Thieves drill through a safe's door to reach the lock. This part must stop a hand drill there.

- Datum: the centre of the lock's 10 mm cable hole, which must stay open.
- Toward the outside: a flat steel mounting plate with four M6 threads at ±20.65 mm across and ±33.35 mm up.
- Toward the inside: the lock, 60 wide by 85 mm high, centred on the datum. Its four M6 screws pass through this part into the threads.
- Room: 50 mm to one side (a bracket) and 67 mm downward (a stud).
- The lock must sit flat.
- Dry, closed space inside the door.
- 300 a year.

Hardness is what stops a drill, so the material is 42CrMo4, oil-quenched to about 55 HRC. The plate is 4 mm thick and 76 × 100 mm. It covers the 60 × 85 mm lock with 8 mm to spare at the sides and 7.5 mm at top and bottom, against a hole drilled at a slant.

Once hard it can be neither drilled nor safely welded. All holes are therefore laser-cut first, and the lock's own screws clamp it. Their holes are 6.6 mm for M6, which leaves room for small movement in hardening. Grinding afterwards takes out the warp, so the lock sits flat, and blackening is enough in a dry door.

The 10 mm cable hole remains an open path that this plate cannot close.

The part in FreeCAD (millimetres):

```python
"""Hardplate."""

import FreeCAD as App
import Part
from FreeCAD import Vector

LOCK_HOLES = (41.3, 66.7)
CABLE_HOLE = 10
MOUNT_W = 76
MOUNT_H = 100
HARD_T = 4

plate = Part.makeBox(MOUNT_W, MOUNT_H, HARD_T, Vector(-MOUNT_W / 2, -MOUNT_H / 2, 0))
corners = [e for e in plate.Edges if abs(e.tangentAt(e.FirstParameter).z) > 0.99]
plate = plate.makeFillet(5, corners)

holes = [Part.makeCylinder(CABLE_HOLE / 2, HARD_T + 2, Vector(0, 0, -1))]
for x in (-LOCK_HOLES[0] / 2, LOCK_HOLES[0] / 2):
    for y in (-LOCK_HOLES[1] / 2, LOCK_HOLES[1] / 2):
        holes.append(Part.makeCylinder(6.6 / 2, HARD_T + 2, Vector(x, y, -1)))

result = plate.cut(holes)
Part.show(result)
```
